Inside a drone's seed hopper, pine seed must slide down to a metering roller without staying in the corners. The datum is the middle of the meter's flat top, whose mouth is 44.6 x 36 mm; 2.9 mm tapping screws come up through its 3 mm ears at 21 mm right and 26 mm forward, and at the point opposite, reaching 6.5 mm further. The hopper's centre lies 4 mm to the right. About 64 mm up, its walls leave 128 x 146 mm inside, and a foam ring 3 mm thick and 4 mm high must seal that gap, squeezed to 2 mm, to keep dust from gears below. Up to 2.5 kg of seed rests on it at 2 g. Five a year.

An off-centre funnel with rounded corners, five times a year, is a case for sintered PA12: no mould, and no draft to find.

The slope matters most in the corners, where seed would stay. With the rim 65.8 mm above the meter, the valleys fall at about 46° on the longer side and 48° on the other. Damp seed there still needs a test. The lower opening matches the meter's mouth, so there is no ledge. At the rim there is one: 1.8 mm of level edge and 2 mm of foam make 3.8 mm all round, where a row of seed can lie, in the corners too. That misses the brief. The rim needs a lip 5 mm high, whose inside slopes out over the foam to 0.5 mm from the hopper's wall. Over a run of about 3.7 mm it falls at 53°, steeper than the valleys, and the slit left is too narrow for a seed. Until the lip is drawn, brush the ledge out when the seed is changed.

The rim is 124.3 x 142.5 mm, which leaves 2 mm to the hopper for the squeezed foam. A skirt 5 mm deep gives the foam an upright face to be glued to. The sloping wall is 1.6 mm thick measured level, which leaves about 1.3 mm square to its face.

A 2 mm flange sits on the meter. Two 7 mm bosses with 2.3 mm pilots, 7.2 mm deep, take the screws from below, so nothing sticks up into the seed.

The part in CadQuery (millimetres):

```python
"""Funnel. The origin lies on the meter's top, over the roller's axis."""

import math
import cadquery as cq

HOPPER_Z = 106
HOPPER_STEP_Z = 281
HOPPER_WALL = 1.2
HOPPER_FOOT = (114, 136, 10)
HOPPER_WAIST = (136, 153, 13)
ROLLER_D = 30
METER_X = -4
METER_LOW = -36
METER_TOP = 32
METER_ROOM = 36
METER_WALL = 2
METER_EAR = (21, 26)
BRUSH_ANGLE = 45
BRUSH_T = 11
BRISTLE_L = 16
BRUSH_BACK = 6
FUNNEL_TOP_Z, FUNNEL_WALL, FUNNEL_GAP, FUNNEL_SEAL = 241, 1.6, 2, (3, 4)  # its valleys slope at 46 and 48 degrees
ROLLER_Z = HOPPER_Z + HOPPER_WALL - METER_LOW
BRUSH_REACH = ROLLER_D / 2 + BRISTLE_L + BRUSH_BACK
TAPPING_PILOT = {2.2: 1.7, 2.9: 2.3, 3: 2.4}


def polar(r, degrees, start=(0, 0)):
    return start[0] + r * math.cos(math.radians(degrees)), start[1] + r * math.sin(math.radians(degrees))


def turned(point, degrees):
    return polar(point[1], degrees + 90, polar(point[0], degrees))


def hopper_section(z, inset=0):
    share = (z - HOPPER_Z) / (HOPPER_STEP_Z - HOPPER_Z)
    w, length, r = (a + (b - a) * share for a, b in zip(HOPPER_FOOT, HOPPER_WAIST))
    return w - 2 * inset, length - 2 * inset, r - inset


BRUSH_HIGH = turned((BRUSH_REACH, BRUSH_T / 2), BRUSH_ANGLE)
THROAT_W = 2 * BRUSH_HIGH[0]


def funnel_rim(grow=0):
    return hopper_section(FUNNEL_TOP_Z - FUNNEL_SEAL[1] / 2, HOPPER_WALL + FUNNEL_GAP - grow)


def rounded_rect(w, length, r):
    return cq.Sketch().rect(w, length).vertices().fillet(r).reset()


METER_EARS = [METER_EAR, turned(METER_EAR, 180)]


def meter_flange():
    """Where funnel and meter meet, with an ear at two corners."""
    plate = rounded_rect(THROAT_W + 2 * METER_WALL, METER_ROOM + 2 * METER_WALL, METER_WALL)
    x, y = METER_EAR[0], METER_EAR[1] - 4
    ears = cq.Workplane("XY").pushPoints([(x, y), (-x, -y)]).slot2D(16, 8, 90).extrude(METER_WALL)
    return cq.Workplane("XY").placeSketch(plate).extrude(METER_WALL).union(ears)


rim = (-METER_X, 0, FUNNEL_TOP_Z - ROLLER_Z - METER_TOP)


def rim_block(grow):
    return (
        cq.Workplane("XY", origin=rim)
        .placeSketch(rounded_rect(*funnel_rim(grow)))
        .extrude(-FUNNEL_SEAL[1] - 1)
    )


def hollow(wall):
    throat = rounded_rect(THROAT_W + 2 * wall, METER_ROOM + 2 * wall, 1 + wall)
    mouth = rounded_rect(*funnel_rim(wall - FUNNEL_WALL - 0.2))
    return (
        cq.Workplane("XY")
        .placeSketch(throat, mouth.moved(cq.Location(cq.Vector(*rim))))
        .loft(ruled=True)
    )


skirt = rim_block(0).cut(rim_block(-1.2))  # a skirt for the seal
bosses = cq.Workplane("XY").pushPoints(METER_EARS).circle(3.5).extrude(12)
pilots = cq.Workplane("XY").pushPoints(METER_EARS).circle(TAPPING_PILOT[2.9] / 2).extrude(7.2)

result = (
    meter_flange()
    .union(bosses)
    .union(hollow(FUNNEL_WALL))
    .union(skirt)
    .cut(hollow(0))
    .cut(pilots)
)
```
